Children fold and spread the wings of a toy bee by hand, and each wing must stay where it is left. This is the right one; 100,000 a year are needed.

It turns about an upright axis in the bee's back, 13.3 mm right of the centre line. Heights are from the floor of its socket.

- The socket is 6.5 mm across. An O-ring, 3 mm bore and 0.8 mm cord, lies on its floor and should be squeezed by about a fifth. The socket's rim stands about 3 mm above the floor behind the axis and 6 mm on the inner side; outward the socket is open.
- Below the floor a sleeve runs 4.95 mm down. Its bore is about 3.35 mm at the top and narrows by 0.55° a side. Under the sleeve there is free room 4.8 mm across.
- Folded, the wing lies over the abdomen. At 34 mm behind the axis this is a half oval 37.6 mm wide, from 11 mm below to 9 mm above the socket's floor.
- Folded reach: up to 80 mm behind the axis and 34 mm outward.
- It swings about 130° and must not pull out.
- It should look clear and veined, and bend in a fall.

The blade must flex and the root must hold, in one piece. Polypropylene does both: it bends without cracking, is clear enough when thin, and can be formed with heat.

A peg, 3.2 mm at the top and tapered like the bore, goes through the sleeve. Its end is heat-staked underneath into a head 4.5 mm across, which the bore can't pass. The head sets the knob's foot 0.65 mm above the socket's floor, so the 0.8 mm ring is squeezed by 19% and gives the friction.

The blade is 72 mm long and 0.7 mm thick. It slopes down outward by 0.55 mm per mm, to follow the abdomen's flank when folded. Bending is greatest at the root, so the blade is about 1 mm thicker there, fading out over 13 mm.

Veins 0.45 mm wide stand 0.15 mm proud on top. A mesh 0.06 mm deep is sunk in the underside. Both come from the mould at no cost per piece.

CAD program (CadQuery, mm):

```python
"""Right wing. The origin is on the axis at the knob's foot, 0.65 mm above the socket's floor; with the wing folded, +x points to the rear and +y outward."""

import math
import cadquery as cq

KNOB_D, KNOB_H, KNOB_FOOT, BALL_D = 5.8, 5.2, 1.5, 5.3
PEG_D = 3.2
PEG_L = 5.6
PEG_DRAFT = 0.55
PEG_HEAD = (4.5, 1.4)  # heat-staked inside the back: diameter, height
WING_T, WING_RISE, WING_PITCH, WING_ROLL = 0.7, 3.8, 0.035, 0.55  # the blade's top at the knob, and its slopes along x and y
WING_REAR = [(1, 0), (9.6, -0.6), (16.7, 0.6), (22, 2.3), (28, 4.1), (34, 4.7), (40.6, 3.5), (47.2, 1), (53.4, -2.9), (58.5, -6.9), (64.1, -12.8), (69.7, -19.6), (71.7, -24.5)]
WING_FRONT = [(68.7, -28), (62.9, -28.6), (55.2, -27.3), (46.6, -24.8), (38.1, -21.9), (29.7, -18.3), (21.3, -14.1), (15.1, -10.4), (8.7, -7), (3, -4), (0, -2.2)]
VEINS = [[(4.5, -2.4), (17.2, -8.3), (29.7, -14.4), (40, -19.8), (51.2, -24.6), (60.5, -27.7)], [(17.2, -8.3), (28.9, -11.2), (39.2, -13.7), (51.5, -16.2), (63.4, -18.6), (68.6, -19.2)],
         [(40, -19.8), (54.5, -21.2), (70.8, -24.7)], [(39.2, -13.7), (54.5, -21.2), (63.4, -18.6)], [(11, -5.3), (27.6, -4.8), (36.5, -5.4), (48.6, -9.3), (63, -12.6)],
         [(4.5, -2.4), (22.6, -2.2), (35.7, -3), (48.9, -4.7), (55.6, -5.3)], [(22.6, -2.2), (33, 0.6), (43, 2)], [(33, 0.6), (48.9, -4.7)]]
VEIN_W, VEIN_H = 0.45, 0.15
WING_ROOT = [(1.2, -2.4, -0.15, 1.2), (13, -8.2, -1.2, 0.05)]  # the blade thickens toward the knob: x, from y, to y, added thickness
MESH_PITCH, MESH_DEPTH = 1.5, 0.06  # the tool's mesh texture


def polar(start, length, angle):
    return start[0] + length * math.cos(math.radians(angle)), start[1] + length * math.sin(math.radians(angle))


def between(table, x):
    (x0, v0), (x1, v1) = next((pair for pair in zip(table, table[1:]) if x <= pair[1][0]), table[-2:])
    return v0 + (v1 - v0) * (x - x0) / (x1 - x0)


def on_blade(x, y, lift=0.0):
    return cq.Vector(x, y, WING_RISE + WING_PITCH * x + WING_ROLL * y + lift)


def blade_patch(points, lift, thick):
    outline = cq.Wire.makePolygon([on_blade(x, y, lift) for x, y in points], close=True)
    return cq.Solid.extrudeLinear(outline, [], cq.Vector(0, 0, thick))


def make_left_wing():
    thick = WING_T * math.hypot(1, WING_ROLL)
    rim = [on_blade(x, y) for x, y in WING_REAR + WING_FRONT]
    top = cq.Wire.assembleEdges([cq.Edge.makeSpline(rim), cq.Edge.makeLine(rim[-1], rim[0])])
    wing = cq.Workplane(obj=cq.Solid.extrudeLinear(top, [], cq.Vector(0, 0, -thick)))

    veins = []
    for vein in VEINS:
        headings = []
        for i in range(len(vein)):
            (x0, y0), (x1, y1) = vein[max(i - 1, 0)], vein[min(i + 1, len(vein) - 1)]
            headings.append(math.degrees(math.atan2(y1 - y0, x1 - x0)))
        left, right = ([polar(p, VEIN_W / 2, a + turn) for p, a in zip(vein, headings)] for turn in (90, -90))
        veins.append(blade_patch(left + right[::-1], -0.2, 0.2 + VEIN_H))
    wing = wing.union(cq.Workplane().newObject(veins))

    sections = [
        cq.Wire.makePolygon([on_blade(x, y, lift) for y, lift in ((y0, -0.3), (y1, -0.3), (y1, -thick - more), (y0, -thick - more))], close=True)
        for x, y0, y1, more in WING_ROOT
    ]
    wing = wing.union(cq.Workplane(obj=cq.Solid.makeLoft(sections, True)))

    # a ball on its foot
    foot, ball, head, high = KNOB_D / 2, BALL_D / 2, PEG_HEAD[0] / 2, PEG_HEAD[1]
    end = PEG_D / 2 - PEG_L * math.tan(math.radians(PEG_DRAFT))
    knob = (
        cq.Workplane("XZ")
        .moveTo(ball, KNOB_H - ball)
        .threePointArc(polar((0, KNOB_H - ball), ball, 45), (0, KNOB_H))
        .polyline(
            [(0, -PEG_L - high), (head - 0.7, -PEG_L - high), (head, -PEG_L - high + 0.7), (head, -PEG_L), (end, -PEG_L), (PEG_D / 2, 0), (foot, 0),
             (foot - 0.05, KNOB_FOOT - 0.2), (ball + 0.03, KNOB_FOOT)],
            includeCurrent=True,
        )
        .close()
        .revolve(360, (0, 0), (0, 1))
    )
    wing = wing.union(knob)

    cells, half = [], MESH_PITCH * 0.36
    for i in range(round(2 * WING_REAR[-1][0] / MESH_PITCH)):
        for j in range(-32, 6):
            x, y = i * MESH_PITCH * 0.8, (j + i % 2 / 2) * MESH_PITCH * 0.9
            corners = [(x + 1.6 * half, y), (x, y + 0.9 * half), (x - 1.6 * half, y), (x, y - 0.9 * half)]
            if x > WING_ROOT[1][0] + 1 and all(between(WING_FRONT[::-1], px) + 0.7 < py < between(WING_REAR, px) - 0.7 for px, py in corners) and x < WING_FRONT[0][0]:
                cells.append(blade_patch(corners, -thick - 0.2, 0.2 + MESH_DEPTH))
    return wing.cut(cq.Workplane(obj=cq.Compound.makeCompound(cells)))


result = make_left_wing().mirror("XZ")
```
